A handrail beside a treadmill slides fore and aft in a holder on top of a post. Measure forward from the post's axis and up from the holder's underside, where the post's 58 mm socket is welded on.

The rail is a 40 mm tube, its axis 56 mm up. It runs in two bored steel saddles, 51 mm wide and 20 mm long, centred 153 and 316 mm forward. A front plate at 433 mm also guides it. At its rearmost setting the rail ends 17 mm behind the post's axis. An M12 clamping knob enters the front saddle from below and presses the rail upward against the holder.

A patient of 135 kg may hang on the rail's tip, 1,141 mm forward and 259 mm to one side. A cable hook needs one M4 screw on a side face, 303 mm forward and 53 mm up. We need 80 a year.

The holder surrounds the rail and carries it as a cantilever, so I use a closed rectangular tube, S235, 60 × 80 × 4. The worst section is at the socket's front edge: 1,324 × 1,112 / 22,500 = 65 MPa. The tip's side offset adds about 10 MPa of shear.

The inside suits the rail. The upper wall's inner face is 76 mm up, exactly where the top of the rail lies, so the knob clamps the rail against it. But rolled tube may be 0.8 mm off in height, and the rail has only 0.2 mm of play below it in the saddles' 40.4 mm bores: with saddles of one fixed height it would jam in a low tube. So each pair of saddles is fitted to its tube. I ask the saddles' designer for 2 mm more at the foot, 60 mm of height instead of 58, so that the feet are always milled and never shimmed: a shim would keep the plug welds from the saddles. Before welding, measure the tube's least inside height and mill both feet until the steel below the bore is 40.2 mm less than that, which is 31.8 mm in a true tube. The rail then keeps its 0.2 mm of play in a low tube too. Try it through the whole tube, and set the front plate to that rail. The 52 mm inner width takes the saddles with 0.5 mm on each side.

The tube is sawn to 465 mm, from 433 mm in front of the post to 32 mm behind it, which covers the rail's end at every setting. The saddles can't be welded from inside, so each has two 8 mm holes below it for plug welds. A 13 mm hole passes the knob, and the hook's M4 thread is in the side wall. The sawn ends are broken by 0.3 mm.

The model, in CadQuery:

```python
"""Rail holder.

y runs rearward, and the post's axis is at y = 633. z runs up from the holder's underside;
only HOOK_AT and INNER_POST_SPAN count heights from the floor.
"""

import cadquery as cq

EDGE_BREAK = 0.3  # on the cut edges that a hand meets, where the piece is too long to tumble
INNER_POST_SPAN = (555, 1175)
SADDLE_YS = (317, 480)
HOLDER_FRONT, HOLDER_REAR, HOLDER_KNOB_Y, HOOK_AT = 200, 665, SADDLE_YS[0], (330, 1228)
WIDTH, HEIGHT, WALL, RADIUS = 60, 80, 4, 6


def make_rail_holder():
    length = HOLDER_REAR - HOLDER_FRONT
    bore = (
        cq.Workplane("XY", origin=(0, HOLDER_FRONT, WALL))
        .box(WIDTH - 2 * WALL, length, HEIGHT - 2 * WALL, centered=(True, False, False))
        .edges("|Y")
        .fillet(RADIUS - WALL)
    )
    tube = (
        cq.Workplane("XY", origin=(0, HOLDER_FRONT, 0))
        .box(WIDTH, length, HEIGHT, centered=(True, False, False))
        .edges("|Y")
        .fillet(RADIUS)
        .cut(bore)
    )

    # Chamfers the sawn ends of a tube, outside and inside; they are filed at the bench.
    piece = tube.faces("<Y or >Y").edges().chamfer(EDGE_BREAK)

    underside = cq.Workplane("XY")
    piece = piece.copyWorkplane(underside).pushPoints([(0, HOLDER_KNOB_Y)]).circle(13 / 2).cutBlind(WALL)
    # plug welds for the saddles, whose feet are first milled to this tube
    piece = (
        piece.copyWorkplane(underside)
        .pushPoints([(x, y) for x in (-17, 17) for y in SADDLE_YS])
        .circle(8 / 2)
        .cutBlind(WALL)
    )
    return (
        piece.copyWorkplane(cq.Workplane("YZ", origin=(-WIDTH / 2, 0, 0)))
        .pushPoints([(HOOK_AT[0], HOOK_AT[1] - INNER_POST_SPAN[1])])
        .circle(4 / 2)
        .cutBlind(WALL)
    )


result = make_rail_holder()
```
